We need a plate that steadies the free end of a crank pin on a robot's lower arm. A gas spring pushes on this pin with up to about 31 kN; the pin's other end sits 38 mm deep in the arm casting, which carries that force. The plate also holds a cable clamp.

Measure from the shoulder axis, x forward and z up the arm. The pin's end is 25 mm thick, at (75, 0), and stands 16 mm above the arm's milled pad. It rises from a 48 mm collar whose face is level with the pad; the plate must lie over this collar, as nothing else keeps the pin from sliding out. The pad has M10 threads at (122.9, -4.3), (121.8, 17.1) and (117, 38). The clamp's foot, 96 wide and 36 high, is centred at (-22, 125), with M6 screws at z = 115 and 135 that reach 10 mm past its foot. The spring's rod swings about 6 mm below the pad's level. Indoors, with weld spatter. 1,500 a year.

The pad and the pin's collar lie in one plane, and the clamp's foot can sit on the plate's other face, so this is a flat laser-cut piece of S235 with no bends, and nothing hangs down toward the spring's rod.

I make it 12 mm thick. That gives the clamp's M6 screws thread for all the 10 mm that they reach into the plate, so no nuts are needed behind it, and the pin a long eye. The screws end 2 mm short of the plate's back, clear of the spring's rod. The pin's end then shows 4 mm beyond the face.

The outline is an arm that runs from the three bolts past the pin and up to a tab of 104 × 42 mm under the clamp's foot. Inside corners are rounded. The laser's edge is too rough for a pin that must not rattle, so the 25 mm eye is reamed, in the same jig that drills the 11 mm bolt holes. This keeps the eye true to the bolts. Paint protects the rest.

CAD program (CadQuery, mm):

```python
"""Keeper. x and z are the brief's; y runs across the arm, with the pad at y = -184 and the clamp's foot at y = -196."""

from math import cos, radians, sin
import cadquery as cq


def polar(r, angle):
    return r * cos(radians(angle)), r * sin(radians(angle))


CLEAR = {3: 3.4, 4: 4.5, 5: 5.5, 6: 6.6, 8: 9, 10: 11, 12: 13.5, 16: 17.5, 20: 22}  # ISO 273
CLAMP_SCREWS = (-10, 10)

CRANK_R = 75
KEEPER_Y = -184
KEEPER_T = 12
KEEPER_BOLTS = [polar(123, a) for a in (-2, 8, 18)]
KEEPER = [(30, -30, 25), (134, -32, 10), (138, 10, 60), (129, 51, 10), (56, 51, 15), (32, 146, 6), (-72, 146, 6), (-72, 104, 6), (12, 80, 30)]
LOWER_CLAMP = (-22, 125)

keeper = (
    cq.Workplane("XZ", origin=(0, KEEPER_Y - KEEPER_T, 0))
    .polyline([(x, z) for x, z, _ in KEEPER])
    .close()
    .extrude(-KEEPER_T)
)
for x, z, radius in KEEPER:
    corner = cq.selectors.NearestToPointSelector((x, KEEPER_Y - KEEPER_T / 2, z))
    keeper = keeper.edges(corner).fillet(radius)

result = (
    cq.Workplane("XZ", origin=(0, KEEPER_Y - KEEPER_T, 0))
    .add(keeper.val())
    .pushPoints([(CRANK_R, 0)])
    .cskHole(25, 26, 90)
    .pushPoints([(LOWER_CLAMP[0], LOWER_CLAMP[1] + s) for s in CLAMP_SCREWS])
    .hole(6)
    .pushPoints(KEEPER_BOLTS)
    .hole(CLEAR[10])
)
```
